- Adds about 3 g to a rubber diaphragm that swings in a speaker to lift the bass.
- Rubber is moulded on to its front and round its edge. The mould has to hold it in place meanwhile.
- Datum: back of the diaphragm's skin, z to the front.
- Room: a racetrack 16 mm wide with end centres 22 apart, less 1.5 mm of rubber all round. A fixed guard stands behind it at z -4.5. Less the swing of 2.7 mm and 0.8 mm of rubber behind the edge, the metal may reach back to z -1.
- Motion: about 90 Hz, up to 2.7 mm from rest. That is 860 m/s², so about 3 N between weight and rubber.
- Its back is partly bare, and damp air reaches it.
- 50,000 a year.

Aluminium at this outline would need nearly 3 mm for 3 g, and only 1 is free. Steel does it in 1 mm: 409 mm² x 1 mm x 7.85 g/cm³ = 3.2 g. So it is a flat plate of DC01, 13 mm wide and 35 long, pierced and blanked from strip.

The round ends follow the diaphragm, so the rubber round the edge is equally wide everywhere and no corner cuts into it.

Two 2.5 mm holes, at the centres of the end arcs, go over pins in the mould. Two pins fix both position and direction, and each hole keeps more than 5 mm of steel to the edge.

After blanking, the plate is tumbled to take off the burr and then phosphated. The phosphate is the ground for the bonding agent and gives the bare part of the back some protection.

CAD program (CadQuery, mm):

```python
"""Radiator weight. Steel plate that tunes the radiator; two pins hold it in the mould"""

import cadquery as cq

RADIATOR_RUN = 22
WEIGHT_W, WEIGHT_T, WEIGHT_HOLE = 13, 1, 2.5


def racetrack(width):
    """An outline concentric with the passive radiator."""
    return cq.Workplane("XY").slot2D(RADIATOR_RUN + width, width, 90)


weight = (
    racetrack(WEIGHT_W)
    .pushPoints([(0, -RADIATOR_RUN / 2), (0, RADIATOR_RUN / 2)])
    .circle(WEIGHT_HOLE / 2)
    .extrude(-WEIGHT_T)
)

result = weight
```
